One end of a wheel motor's stator needs insulating, and a sensor board needs a seat there. Heights run from the core's end face.

- Core: 18 teeth, 4.2 mm wide, at 0°, 20° and so on, out to 32 mm radius. Four 2.2 mm holes lie at 14.2 mm radius, at -70°, 70°, 110° and 250°.
- Each tooth is wound with 0.9 mm enamelled wire between 18.4 and 30.1 mm radius. The wire mustn't slide off or touch the core. Inside the slots, separate liners 0.2 mm thick see to that; they stand 0.5 mm out of the core's end.
- An axle collar 24 mm across passes through the middle.
- Board: underside at 6.4 mm, 1 mm thick. Three 2.2 x 6.5 screws at 14.9 mm radius, at -45°, 45° and 180°; two 2.1 mm locating holes at the same radius, at 130° and 270°.
- Three sensors, 4.06 mm wide, hang from the board and enter slot mouths 4.3 mm wide at 30°, 90° and 150°, 3 mm deep, from 30.4 mm radius outward.
- Windings reach 120 °C.
- 20,000 a year.

Glass-filled nylon stands the heat and the pull of the wire. All features point along the axis, and the tall ones have draft, so a plain two-part mould makes them.

Each tooth gets a half-round crown 2.6 mm high, so the wire bends round a curve instead of a steel corner. A kerb at 17.2 mm radius and a 4.8 mm tab at each tip keep the coil in place. Four pegs hold the angle on the core, but they also fit half a turn out, where the sensors can't enter. So check that the funnels stand over the three 4.3 mm mouths before winding.

The board rests on three posts with 1.75 mm holes for self-tapping screws. Two pilots reach 10.4 mm, 4 mm above the board's seat. They catch the board while the sensors are still 1 mm above the core. Funnels over the three slot mouths, 5.9 mm wide at the top, lead the sensors in.

The 25 mm bore clears the collar by 0.5 mm all round.

The model, in CadQuery:

```python
"""Board insulator. The plain insulator, with posts and pilots for the Hall board and funnels for its sensors."""

import math
import cadquery as cq

TEETH = 18
TOOTH_W = 4.2
SLOT_TOP = 30.4
HALL_ANGLES, HALL_MOUTH = (150, 90, 30), 4.3  # U, V and W, 120 electrical degrees apart, each in the slot after its own phase's three teeth
YOKE_HOLE_R = 14.2
YOKE_ANGLES = (-70, 70, 110, 250)
INSULATOR_T, INSULATOR_BORE, INSULATOR_D, FINGER_SIDE = 1.2, 25, 34.4, 0.5  # the bore clears the axle's collar
KERB_T, KERB_H, TAB_AT, TAB_T, TAB_H = 1, 2.6, 30.2, 1.2, 4.8  # keep the end turns in place
CHEEK_W, CHEEK_H, CHEEK_FUNNEL = 1.7, 4.4, 0.8  # lead each Hall sensor into its slot mouth
PEG_D, PEG_L = 2.1, 2
POST_D, POST_H, POST_R, POST_ANGLES = 4.2, 6.4, 14.9, (-45, 45, 180)
PILOT_D = 2.2
PILOT_H = 10.4
PILOT_NOSE = 1.5
PILOT_ANGLES = (130, 270)
HALL_PILOT = 1.75


def turned(*corners):
    """A round piece, from half of its section through corners (radius, z)."""
    return cq.Workplane("XZ").polyline(corners).close().revolve(360, (0, 0, 0), (0, 1, 0))


def polar(radius, angle):
    return cq.Vector(radius * math.cos(math.radians(angle)), radius * math.sin(math.radians(angle)), 0)


def drafted(depth, degrees):
    return depth * math.tan(math.radians(degrees))


def insulator_finger():
    """Crowns the end of one tooth, and stops the coil at its tip."""
    root = INSULATOR_D / 2 - KERB_T / 2
    finger = (
        cq.Workplane("YZ", origin=(root, 0, 0))
        .moveTo(-TOOTH_W / 2, 0)
        .lineTo(TOOTH_W / 2, 0)
        .lineTo(TOOTH_W / 2, FINGER_SIDE)
        .threePointArc((0, FINGER_SIDE + TOOTH_W / 2), (-TOOTH_W / 2, FINGER_SIDE))
        .close()
        .extrude(TAB_AT + TAB_T / 4 - root)
    )
    tab = (
        cq.Workplane("XY")
        .moveTo(TAB_AT + TAB_T / 2, 0)
        .rect(TAB_T, TOOTH_W + 0.2)
        .extrude(TAB_H, taper=1)
    )
    return finger.union(tab)


def hall_cheeks():
    """A funnel over one widened slot mouth, open between its two sides for the winding wire."""
    lean, near, far = drafted(CHEEK_H, 1), HALL_MOUTH / 2, HALL_MOUTH / 2 + CHEEK_W
    cheek = cq.Workplane("XY")
    for rise, side, end in (
        (0, near, 0),
        (CHEEK_H / 2, near + lean / 2, lean / 2),
        (CHEEK_H / 2, near + CHEEK_FUNNEL, lean),
    ):
        cheek = (
            cheek.workplane(offset=rise)
            .moveTo(SLOT_TOP + TAB_T / 2, (side + far - end) / 2)
            .rect(TAB_T - 2 * end, far - end - side)
        )
    cheek = cheek.loft(ruled=True)
    return cheek.union(cheek.mirror("XZ"))


def make_plain_insulator():
    """z = 0 lies on the core; the pegs enter the holes in its yoke."""
    finger, rim, lean = insulator_finger(), INSULATOR_D / 2, drafted(KERB_H - INSULATOR_T, 2)
    star = turned(
        (INSULATOR_BORE / 2, 0),
        (rim, 0),
        (rim, INSULATOR_T),
        (rim - lean, KERB_H),
        (rim - KERB_T + lean, KERB_H),
        (rim - KERB_T, INSULATOR_T),
        (INSULATOR_BORE / 2, INSULATOR_T),
    )
    for tooth in range(TEETH):
        star = star.union(finger.rotate((0, 0, 0), (0, 0, 1), tooth * 360 / TEETH))
    peg = turned((0, 0), (PEG_D / 2, 0), (PEG_D / 2 - drafted(PEG_L, 2), -PEG_L), (0, -PEG_L))
    for angle in YOKE_ANGLES:
        star = star.union(peg.translate(polar(YOKE_HOLE_R, angle)))
    return star


star, cheeks, shank = make_plain_insulator(), hall_cheeks(), PILOT_H - PILOT_NOSE
pilot = turned(
    (0, INSULATOR_T),
    (PILOT_D / 2, INSULATOR_T),
    (PILOT_D / 2 - drafted(shank - INSULATOR_T, 1), shank),
    (PILOT_D / 4, PILOT_H),
    (0, PILOT_H),
)
post = turned(
    (0, INSULATOR_T),
    (POST_D / 2, INSULATOR_T),
    (POST_D / 2 - drafted(POST_H - INSULATOR_T, 1), POST_H),
    (0, POST_H),
)
for angle in POST_ANGLES:
    star = star.union(post.translate(polar(POST_R, angle)))
star = star.cut(
    cq.Workplane("XY")
    .pushPoints([polar(POST_R, angle) for angle in POST_ANGLES])
    .circle(HALL_PILOT / 2)
    .extrude(POST_H)
)
for angle in PILOT_ANGLES:
    star = star.union(pilot.translate(polar(POST_R, angle)))
for angle in HALL_ANGLES:
    star = star.union(cheeks.rotate((0, 0, 0), (0, 0, 1), angle))

result = star
```
